- Renewable bearing in the end of a tong lever, on which a gripping jaw swivels through up to 34°.
- Datum: the lever's middle plane, on the pin axis.
- The lever is 100 thick, with a finished eye of 70. The jaw's fork straddles it with 1 of play on each side at the floor of its slot, which widens to about 2.5 at the pin.
- The pin is alloy steel of 59.92 diameter, fixed in the jaw.
- Load: up to 194 kN across the pin, with shocks from hammer blows.
- The jaw holds steel at forging heat. The pin may become 600 K hotter than when fitted and must not seize.
- Scale gets in; graphite paste is the lubricant.
- 12 a year, two to a machine.

Heat decides the bore. A 60 mm pin grows by 60 x 600 x 14e-6 = 0.50 mm, with the steel's mean expansion up to that heat, so the bush is to have at least 0.58 of play once pressed in. Its bore is made 60.6. Pressing it in with 0.06 of interference closes it by about 0.04, which leaves 0.64 of play cold and 0.14 round the hottest pin. The spare play also lets scale pass.

The load of 194 kN over 60 x 98 is 33 MPa. That is modest, but it comes with shocks, grit and poor lubrication. Hot-work steel X40CrMoV5-1 was chosen for a running face that is hard and tough, where bronze would soften and pick up scale. It is hardened and tempered at 630 °C to about 45 HRC. The pin may reach some 620 °C and the bush stays cooler than the pin, so it keeps its hardness. Case-hardened 16MnCr5 would be harder when cold, but its case stays hard only up to about 200 °C, 420 K short of the hottest pin.

The outside of 70.06 is a press fit in the eye. The length of 98 keeps both ends 1 inside the lever, so the jaw's fork never rubs on them. The bush is drilled and turned from round bar, hardened, tempered and ground.

The model, in build123d:

```python
"""Jaw bush. Its play lets the pin grow by 600 K and passes scale; it runs in graphite paste.
Of hot-work steel X40CrMoV5-1, hardened and tempered to about 45 HRC.
One end lies on z = 0; the lever's middle plane is at z = 49."""

from build123d import *

GROUND_TIGHT = 0.06
CLOSE_IN = 0.1
LEVER_T = 100
JAW_PIN_D = 60
JAW_BUSH = 70
HOT_PLAY = 0.5


def half_section(*corners):
    """A sketch to revolve about z, from corners (diameter, z) or (diameter, z, chamfer)."""
    points, flat = [], [Vector(c[0] / 2, c[1]) for c in corners]
    for k, corner in enumerate(corners):
        beside = (flat[k - 1], flat[(k + 1) % len(flat)])
        points += [flat[k] + (b - flat[k]).normalized() * corner[2] for b in beside] if len(corner) > 2 else [flat[k]]
    if sum(a.cross(b).Z for a, b in zip(points, points[1:] + points[:1])) < 0:
        points.reverse()
    with BuildSketch(Plane.XZ) as sketch:
        Polygon(*points, align=None)
    return sketch.sketch


def ring(inner, outer, length, edge=0):
    """A bush, spacer, tube or seal, with a lead-in on each edge if one is given."""
    corners = ((inner, 0), (outer, 0), (outer, length), (inner, length))
    with BuildPart() as part:
        revolve(half_section(*[(*c, edge) if edge else c for c in corners]), Axis.Z)
    return part.part


JAW_BUSH_L = LEVER_T - 2
bore = JAW_PIN_D + HOT_PLAY
outside = JAW_BUSH
length = JAW_BUSH_L

result = ring(bore + CLOSE_IN, outside + GROUND_TIGHT, length, 1)
```
